This is the shank of a prosthetic knee, housing its damper, cell and electronics. Datum: the tube's axis at the bottom face; x rearward, y across, z up.

- Tube: 34 mm, on the z axis.
- Head: 44 wide, turns about x 0, z 250 in two 23 mm inserts, flanges seated at y ±23.8; caps outside at y ±29.5.
- Damper: 12 mm axle at x 7.5, z 70; 39.2 wide over its bushes; swings 12.5 degrees.
- Stops: bumper at x -30, z 255.5; pads at x -22, y ±13, z 226.
- Tray: M3 screws at x -16.6, z 61.7 and x -26.7, z 158.1, pointing 6 degrees above rearward.
- Charging socket: x 49, z 69, tipped 12 degrees down.
- Cell case: hangs on two M3 countersunk screws at x 51.2, y ±7.5, z 79.3, parallel to the socket. A silicone flap, 26 x 27, covers screws and socket.
- Leads: the knee angle sensor's passes the cheek on the -y side at x -20.8, z 250. Connector clips stick to the side walls at x 21, z 166 on both sides, x 12, z 152 on the +y side and x -14, z 194 on the -y side.

The damper forces its two axes apart with 10.6 kN; the proof load down the leg is 2,065 N. Everything inside must come out rearward with the head in place. Rain and dust. Envelope 115 deep, 85 wide. 400 a year.

A hollow calf with bosses inside, 400 times a year, suits an investment casting round a soluble core: no straight core would draw past the bosses. I take A356-T6 and machine only the seats.

The damper's force runs up the side walls as tension, 5.3 kN each. The cheeks are therefore 5 mm thick under the caps, while the front wall is 2.6. The axle bears from y 24 to 31 in each wall: 5,300 / (12 x 7) = 63 MPa. Further in, the boss stands clear of it and only guides the damper sideways.

An 8 mm shelf with 3.5 mm fillets ties the cheeks together and takes the head's side thrust. Two ribs back the flexion pads, and a ledge carries the bumper.

The tube stands 45 mm deep against a shoulder. A 1.5 mm slit and two M5 screws close the socket on it. The rear is cut away from the top down to about z 140, so that damper, tray and cell can leave.

CAD program (build123d, mm):

```python
"""Frame."""

import math
from bisect import bisect
from functools import cache
from itertools import accumulate
from build123d import *

KNEE_Z = 250                    # knee axis above the bottom, on the tube's axis
PIVOT_X, PIVOT_Z = 7.5, 70      # lower pivot of the damper


def polar(radius, angle, centre=(0, 0)):
    return centre[0] + radius * math.cos(math.radians(angle)), centre[1] + radius * math.sin(math.radians(angle))


SIDES = (-1, 1)
SKIN = [
    (0, -20, 25.5, 22, 0, 2.1, 2.1, 0, 4.3),
    (10, -22.3, 30.2, 23.7, 0, 2.1, 2.3, 0, 4.3),
    (25, -24.5, 34.8, 26.3, 1, 2.2, 2.4, 0.03, 4.3),
    (41, -27, 44, 28.5, 2, 2.3, 2.8, 0.12, 4.3),
    (56, -28.5, 50.3, 30.5, 3, 2.4, 3.4, 0.2, 4.3),
    (70, -29.3, 54, 31.8, 4, 2.5, 3.9, 0.25, 4.3),
    (88, -30.5, 56.8, 33, 5, 2.5, 4.3, 0.25, 4),
    (103, -31.5, 58.8, 33.6, 5.5, 2.55, 4.4, 0.23, 2.6),
    (118, -32.5, 60, 34, 6, 2.65, 4.4, 0.21, 2.5),
    (143, -34, 60.5, 34, 6, 2.8, 4.4, 0.18, 2.6),
    (173, -35, 58, 33.5, 5, 2.9, 4.4, 0.12, 2.8),
    (198, -38, 56, 32.7, 2, 3.1, 4, 0.12, 2.8),
    (220, -41.5, 54, 32.3, -2, 3.4, 3.6, 0.17, 2.8),
    (236, -42.5, 52, 32.2, -4, 3.5, 3.2, 0.2, 3),
    (254, -41, 52, 32, -4, 3.5, 3, 0.2, 3),
    (272, -36.5, 52, 30.5, -4, 3.4, 3, 0.2, 3),
]
FRONT_WALL = 2.6
HEEL_ROUND, RIM_ROUND = 5, 0.8
RIM = [(-46, 266.4), (-30, 267.6), (-14, 268.6), (0, 269), (9.3, 267.9), (14.4, 264), (17.3, 257.5), (17.9, 250), (16.6, 240.3),
       (14, 232), (12, 221), (14.2, 207.5), (18.6, 199.7), (31.3, 182.8), (43.8, 165.2), (54.4, 147.3), (58, 142.3), (64, 137.5)]
SEAM = [(-8.5, -4), (-6.5, 10), (-1, 28), (4.5, 38), (12.6, 48), (25.3, 60.5), (36.6, 71), (46.4, 80.5), (54.5, 87.3), (64, 94)]
STEP, SEAM_ROUND = 1.8, 1.4
TUBE_D, TUBE_DEPTH = 34, 45     # H8 socket for the 34 mm prosthetic tube
TUBE_STOP_D, FLOOR_Z = 30, 48
WELL_Z, WELL_W, SLEEVE_D = 36, 28, 42   # lightening well behind the tube socket
SLIT_W, SLIT_R, SLIT_CENTRE = 1.5, 40, (52.5, 35)      # the clamp's slit runs out in the charging port
CLAMP_X, CLAMP_BORE = 20.5, 9.2
CLAMP_SCREWS = [(11, -8.5), (28.5, -11.5)]      # z, and y of the seat
CHEEK_IN, CHEEK_PAD, CHEEK_OUT, CHEEK_BOSS_D = 23.8, 24.5, 29.5, 34
CHEEK_EDGE = [(11, -110), (11, -30), (16.3, -3), (16.3, 3), (5, 22)]           # x, and z from the knee axis
CHEEK_SECTION = [(31, 20), (CHEEK_PAD, 13), (CHEEK_PAD, -42), (32, -108)]       # y, and z from the knee axis
LEAD_HOLE_X, LEAD_HOLE_D = -20.8, 6             # for the angle lead and its plug
LEAD_WAY_X, LEAD_WAY_Y, LEAD_WAY_R = -19.3, 26.3, 7     # that lead is bonded into a shallow trough, clear of the head
PIVOT_BOSS_IN, PIVOT_LAND, PIVOT_CLEAR_D = 19.8, 24, 13
PIVOT_BOSS = [(9, PIVOT_BOSS_IN), (9.5, 23.5), (12, 26), (20, 29), (20, 34)]    # radius and y
AXLE_D = 12
PIVOT_SEAT_D, PIVOT_SEAT_Y = 17.4, 31
RIB_Y, RIB_W, RIB_CLEAR = 13, 10, 26
SHELF_X, SHELF_T, SHELF_ROUND, SHELF_FILLET = -24, 8, 3, 3.5    # ties the ribs to the side walls, and takes the head's side thrust
PAD_D, PAD_H, PAD_PROUD, PAD_MOUTH_D = 6, 4, 0.8, 7.4       # flexion stop: under a heavy load the pad bulges into its pocket, and the rib takes over
BUMPER_X, BUMPER_Z, BUMPER_W, BUMPER_L, BUMPER_T = -30, 5.5, 7.2, 36, 4     # the middle of its face is given from the knee axis
PEG_D, PEG_L, LEDGE_T, LEDGE_STOCK = 3, 4, 6.5, 0.7
STOP_FACE, FLEXION_PAD_DROP = 22, 24
PORT_AT, PORT_TILT = (49.6, 0, 72), 12
FLAP_TOP, FLAP_BOTTOM, FLAP_H, FLAP_CORNER = 26, 21.5, 27, 2.5
PORT_WALL = 3
PORT_D = 14
PORT_DROP = -3.5
PORT_SCREWS = [(-7.5, 7.5), (7.5, 7.5)]
TETHER_D = 3
TETHER_RISE = 10.5
TETHER_LEAD = 0.7
INSERT_D = 23
CAP_OUTLINE = [(-27.5, 0), (-22.5, 6.3), (-12, 10.7), (-1.3, 14.2), (6, 15.3), (12, 13.3), (15, 8), (15.5, 0), (14, -8.5),
               (11, -14.2), (5, -16.8), (-1.3, -16), (-12, -11.8), (-22.5, -6.2)]
CAP_PLAY = 0.25
TRAY_AT, TRAY_TILT = (-25.5, 0, 109), 6
TRAY_TABS = (-48, 49)
TRAY_TAB_W = 8
TRAY_TAB_Z = 3.9
TRAY_THREAD_L = 4.7
MOTOR_CLIPS, CELL_CLIP, SENSOR_CLIP = [(side, 29.2, 21, 166) for side in (1, -1)], (1, 29.8, 12, 152), (-1, 25.2, -14, 194)
CLIP_PAD = 10


def facing_rear(origin, rise):
    """A plane whose x runs across, y up and z to the rear, tipped up by rise."""
    x, z = polar(1, rise)
    return Plane(origin, x_dir=(0, 1, 0), z_dir=(x, 0, z))


def outward(side, y, x=0, z=KNEE_Z):
    """A plane on one side of the knee whose z points outward."""
    return Plane((x, side * y, z), x_dir=(1, 0, 0), z_dir=(0, side, 0))


def side_view(y):
    """A plane at y about the knee axis, whose x runs to the rear and y up."""
    return outward(-1, -y)


PORT = facing_rear(PORT_AT, -PORT_TILT)
TRAY = facing_rear(TRAY_AT, TRAY_TILT)


def half_section(*points):
    """A face through (radius, z) corners, to be revolved about Z; a third number rounds that corner."""
    with BuildSketch(Plane.XZ) as sketch:
        Polygon(*[p[:2] for p in points], align=None)
        for r, z, radius in (p for p in points if len(p) == 3):
            fillet(sketch.vertices().sort_by_distance((r, z, 0))[0], radius)
    return sketch.sketch.face()


def toward(at, along):
    return Plane(at, z_dir=along).location


def bore(at, along, d, depth, point=0):
    """The room that a tool leaves on its way from at: flat bottomed, or with a drill's point of that angle."""
    tip = d / 2 / math.tan(math.radians(point / 2)) if point else 0
    room = Solid.revolve(half_section((0, 0), (d / 2, 0), (d / 2, depth), (0, depth + tip)), 360, Axis.Z)
    return room.moved(toward(at, along))


def countersink(at, along, d, width):
    """The room of a 45 degree chamfer on the mouth of a hole."""
    return Solid.make_cone(d / 2 + width, d / 2 - width, 2 * width, Plane(at, z_dir=along))


def rod(d, z0, z1, x=0, y=0):
    return Solid.make_cylinder(d / 2, z1 - z0, Plane((x, y, z0)))


def cut(*rooms):
    add(rooms, mode=Mode.SUBTRACT)


def on(plane, x, y, z=0):
    return plane.from_local_coords((x, y, z))


def oval(z, front, back, half, mid, full_front, full_back, taper, count=14):
    """A level section of a shell: fullness 2 is an ellipse and 6 nearly square; taper narrows it toward the back."""
    fine = []
    for k in range(361):
        c, s = polar(1, k / 2)
        full, reach = (full_back, back - mid) if c > 0 else (full_front, front - mid)
        u = abs(c) ** (2 / full)
        fine.append((mid + reach * u, half * abs(s) ** (2 / full) * (1 - taper * u * u * (c > 0))))
    run = [0, *accumulate(math.dist(a, b) for a, b in zip(fine, fine[1:]))]
    side = []
    for k in range(1, count):
        i = bisect(run, s := run[-1] * k / count) - 1
        t = (s - run[i]) / (run[i + 1] - run[i])
        side.append([a + (b - a) * t for a, b in zip(fine[i], fine[i + 1])])
    points = [(back, 0, z), *((x, y, z) for x, y in side), (front, 0, z), *((x, -y, z) for x, y in side[::-1])]
    return Face(Wire(Edge.make_spline(points, periodic=True, parameters=list(range(2 * count + 1)))))


def skin_row(z):
    """The row of SKIN at any height, on a smooth curve through the listed ones."""
    def slope(i):
        a, b = SKIN[max(i - 1, 0)], SKIN[min(i + 1, len(SKIN) - 1)]
        return [(v - u) / (b[0] - a[0]) for u, v in zip(a, b)]

    k = min(bisect([row[0] for row in SKIN], z) - 1, len(SKIN) - 2)
    h = SKIN[k + 1][0] - SKIN[k][0]
    t = (z - SKIN[k][0]) / h
    return [(1 + 2 * t) * (1 - t) ** 2 * a + t * (1 - t) ** 2 * h * p + t * t * (3 - 2 * t) * b + t * t * (t - 1) * h * q
            for a, b, p, q in zip(SKIN[k], SKIN[k + 1], slope(k), slope(k + 1))]


def skin_sections(z0, z1, count, inset=0.0, hollow=False):
    sections = []
    for k in range(count + 1):
        z, front, back, half, *form, wall = skin_row(z0 + (z1 - z0) * k / count)
        ahead, aside = (FRONT_WALL, wall) if hollow else (inset, inset)
        sections.append(oval(z, front + ahead, back - aside, half - aside, *form))
    return sections


def teardrop(grow=0.0):
    """The outline of the axis cap about the knee axis, grown or shrunk all round."""
    line = Edge.make_spline([(*p, 0) for p in CAP_OUTLINE], periodic=True)
    points = [line @ (k / 40) + (line % (k / 40)).cross(Vector(0, 0, -grow)) for k in range(40)]
    return Face(Wire(Edge.make_spline(points[::-1], periodic=True)))


def flap_outline(grow=0.0):
    with BuildSketch() as sketch:
        top, bottom, half = FLAP_TOP / 2 + grow, FLAP_BOTTOM / 2 + grow, FLAP_H / 2 + grow
        Polygon((-bottom, -half), (bottom, -half), (top, half), (-top, half), align=None)
        fillet(sketch.vertices(), FLAP_CORNER + grow)
    return sketch.sketch.face()


@cache
def calf():
    """The frame's outer skin, with the step round the tube clamp."""
    with BuildPart() as lower:
        loft(skin_sections(0, 96, 9, STEP))
        fillet(lower.edges().sort_by(Axis.Z)[0], HEEL_ROUND - STEP + 0.2)
    with BuildPart() as skin:
        loft(skin_sections(0, SKIN[-1][0], 24))
        fillet(skin.edges().sort_by(Axis.Z)[0], HEEL_ROUND)
        with BuildSketch(Plane.XZ):
            with BuildLine():
                seam = Spline(*SEAM)
                Polyline(seam @ 1, (80, SEAM[-1][1]), (80, SEAM[0][1]), seam @ 0)
            make_face()
        extrude(amount=45, both=True, mode=Mode.SUBTRACT)
        fillet(skin.faces().filter_by(GeomType.EXTRUSION).edges(), SEAM_ROUND)
        add(lower.part)
    return skin.part


@cache
def rear_opening():
    with BuildPart() as opening:
        with BuildSketch(Plane.XZ):
            with BuildLine():
                rim = Spline(*RIM)
                Polyline(rim @ 1, (70, RIM[-1][1]), (70, 290), (RIM[0][0], 290), rim @ 0)
            make_face()
        extrude(amount=45, both=True)
    return opening.part


def cheeks():
    """Both cheeks, the shelf that ties them together, and the bumper's ledge, which ends on the front wall."""
    ledge, wall, front = BUMPER_Z - BUMPER_T + LEDGE_STOCK, 36, -50
    with BuildPart() as ties:
        with BuildSketch(Plane.YZ):
            corners = [*CHEEK_SECTION, (wall, CHEEK_SECTION[-1][1]), (wall, CHEEK_SECTION[0][1])]
            Polygon(*[(y, KNEE_Z + z) for y, z in corners], align=None)
            mirror(about=Plane.YZ)
        extrude(amount=60, both=True)
        with BuildSketch(side_view(0)):
            Polygon((front, CHEEK_EDGE[0][1]), *CHEEK_EDGE, (front, CHEEK_EDGE[-1][1]), align=None)
        extrude(amount=wall + 1, both=True, mode=Mode.INTERSECT)
        with BuildSketch(side_view(0)), Locations((SHELF_X, -FLEXION_PAD_DROP)):
            RectangleRounded(22, SHELF_T, SHELF_ROUND, align=(Align.MAX, Align.CENTER))
        extrude(amount=CHEEK_PAD, both=True)
        fillet(ties.faces().filter_by(lambda f: abs(abs(f.center().Y) - CHEEK_PAD) < 0.01).wires().sort_by(SortBy.LENGTH)[:2].edges(), SHELF_FILLET)
        with BuildSketch(Plane.XY.offset(KNEE_Z + ledge)), Locations((-RIB_CLEAR, 0)):
            RectangleRounded(20, BUMPER_L + 3, BUMPER_W / 2, align=(Align.MAX, Align.CENTER))
        extrude(amount=-LEDGE_T)
        trough = half_section((0, -110), (LEAD_WAY_R, -110), (LEAD_WAY_R, LEAD_WAY_R + 1, LEAD_WAY_R - 0.5), (0, LEAD_WAY_R + 1))
        cut(Pos(LEAD_WAY_X, LEAD_WAY_R - LEAD_WAY_Y, KNEE_Z) * Solid.revolve(trough, 360, Axis.Z))
    return ties.part


@cache
def frame_room():
    """The hollow of the frame, less the pads, ribs and bosses that stand in it."""
    ledge, face = BUMPER_Z - BUMPER_T + LEDGE_STOCK - LEDGE_T / 2, -STOP_FACE - PAD_PROUD
    boss = Solid.revolve(half_section((0, PIVOT_BOSS_IN), *PIVOT_BOSS, (0, PIVOT_BOSS[-1][1])), 360, Axis.Z)
    pocket = Solid.revolve(half_section((0, 0), (PAD_MOUTH_D / 2, 0), (PAD_MOUTH_D / 2, PAD_PROUD), (PAD_D / 2 + 0.05, PAD_H), (0, PAD_H)), 360, Axis.Z)
    with BuildPart() as floor:
        add(rod(140, WELL_Z - 1, FLOOR_Z))
        with BuildSketch(Plane.XY.offset(WELL_Z - 1)):
            with Locations((40, 0)):
                Rectangle(80, WELL_W)
            Circle(SLEEVE_D / 2, mode=Mode.SUBTRACT)
        extrude(amount=FLOOR_Z, mode=Mode.SUBTRACT)
    with BuildPart() as room:
        loft(skin_sections(WELL_Z, 276, 21, hollow=True))
        cut(floor.part)
        cut(cheeks())
        for side, y, x, z in (*MOTOR_CLIPS, CELL_CLIP, SENSOR_CLIP):
            with BuildSketch(outward(side, y, x, z)):
                RectangleRounded(CLIP_PAD, CLIP_PAD, 1)
            extrude(amount=3, mode=Mode.SUBTRACT)
        for side in SIDES:
            cut(bore((0, side * CHEEK_IN, KNEE_Z), (0, side, 0), CHEEK_BOSS_D, CHEEK_PAD - CHEEK_IN + 1),
                outward(side, 0, PIVOT_X, PIVOT_Z).location * boss)
            with BuildSketch(side_view(side * RIB_Y)):
                Polygon((-50, ledge), (face, ledge), (face, -FLEXION_PAD_DROP - 5.5), (-50, -FLEXION_PAD_DROP - 29), align=None)
                Circle(RIB_CLEAR, mode=Mode.SUBTRACT)
            extrude(amount=RIB_W / 2, both=True, mode=Mode.SUBTRACT)
            add(toward((-STOP_FACE, side * RIB_Y, KNEE_Z - FLEXION_PAD_DROP), (-1, 0, 0)) * pocket)
        for y in TRAY_TABS:
            cut(bore(on(TRAY, 0, y, TRAY_TAB_Z), -TRAY.z_dir, TRAY_TAB_W, 12))
        extrude(PORT.offset(-PORT_WALL) * flap_outline(2), 12, mode=Mode.SUBTRACT)
    return room.part


@cache
def frame_shell():
    with BuildPart() as shell:
        add(calf())
        cut(rear_opening())
        rim = max(shell.faces().filter_by(GeomType.EXTRUSION), key=lambda face: face.area)
        fillet(rim.edges(), RIM_ROUND)
    return shell.part


def bumper_seat():
    """The milled seat of the bumper; it runs out behind the ledge."""
    with BuildSketch(Plane.XY.offset(KNEE_Z + BUMPER_Z - BUMPER_T)) as sketch:
        with Locations((BUMPER_X - BUMPER_W / 2 - 0.4, 0)):
            RectangleRounded(14, BUMPER_L + 1, BUMPER_W / 2 + 0.6, align=(Align.MIN, Align.CENTER))
    return sketch.sketch.face()


with BuildPart() as frame:
    add(frame_shell())
    cut(frame_room())
    # Tube socket, slit and clamp screws
    revolve(half_section((0, 0), (TUBE_D / 2 + 0.5, 0), (TUBE_D / 2, 0.5), (TUBE_D / 2, TUBE_DEPTH), (TUBE_STOP_D / 2, TUBE_DEPTH),
                         (TUBE_STOP_D / 2, FLOOR_Z + 1), (0, FLOOR_Z + 1)), Axis.Z, mode=Mode.SUBTRACT)
    with BuildSketch(Plane.XZ):
        with Locations((SLIT_CENTRE[0], SLIT_CENTRE[1] - 30)):
            SlotCenterToCenter(60, 2 * SLIT_R, rotation=90)
    extrude(amount=SLIT_W / 2, both=True, mode=Mode.SUBTRACT)
    for z, seat in CLAMP_SCREWS:
        cut(bore((CLAMP_X, seat, z), (0, -1, 0), CLAMP_BORE, 25), bore((CLAMP_X, 0, z), (0, -1, 0), 5.5, 25),
            bore((CLAMP_X, 0, z), (0, 1, 0), 5, 30))
    # Knee axis and lower pivot
    for side in SIDES:
        extrude(side_view(side * CHEEK_OUT) * teardrop(CAP_PLAY), 10, dir=(0, side, 0), mode=Mode.SUBTRACT)
        cut(bore((0, side * 20, KNEE_Z), (0, side, 0), INSERT_D, 15),
            bore((PIVOT_X, side * PIVOT_BOSS_IN, PIVOT_Z), (0, side, 0), AXLE_D, 15),
            bore((PIVOT_X, side * PIVOT_LAND, PIVOT_Z), (0, -side, 0), PIVOT_CLEAR_D, 10),
            bore((PIVOT_X, side * PIVOT_SEAT_Y, PIVOT_Z), (0, side, 0), PIVOT_SEAT_D, 5))
    cut(bore((LEAD_HOLE_X, -CHEEK_OUT, KNEE_Z), (0, 1, 0), LEAD_HOLE_D, CHEEK_OUT - CHEEK_PAD))
    extrude(bumper_seat(), BUMPER_T, dir=(0, 0, 1), mode=Mode.SUBTRACT)
    cut(*(bore((BUMPER_X, side * RIB_Y, KNEE_Z + BUMPER_Z - BUMPER_T), (0, 0, -1), PEG_D, PEG_L + 0.5, 140) for side in SIDES))
    # Charging port and tray screws
    extrude(PORT * flap_outline(0.2), 10, mode=Mode.SUBTRACT)
    cut(bore(on(PORT, 0, PORT_DROP), -PORT.z_dir, PORT_D, PORT_WALL), bore(on(PORT, 0, TETHER_RISE), -PORT.z_dir, TETHER_D, PORT_WALL),
        countersink(on(PORT, 0, TETHER_RISE), -PORT.z_dir, TETHER_D, TETHER_LEAD))
    with Locations(PORT), Locations(*PORT_SCREWS):
        CounterSinkHole(1.7, 3.4, PORT_WALL + 1, counter_sink_angle=90)
    for y in TRAY_TABS:
        cut(bore(on(TRAY, 0, y, TRAY_TAB_Z), -TRAY.z_dir, 3, TRAY_THREAD_L))

result = frame.part
```
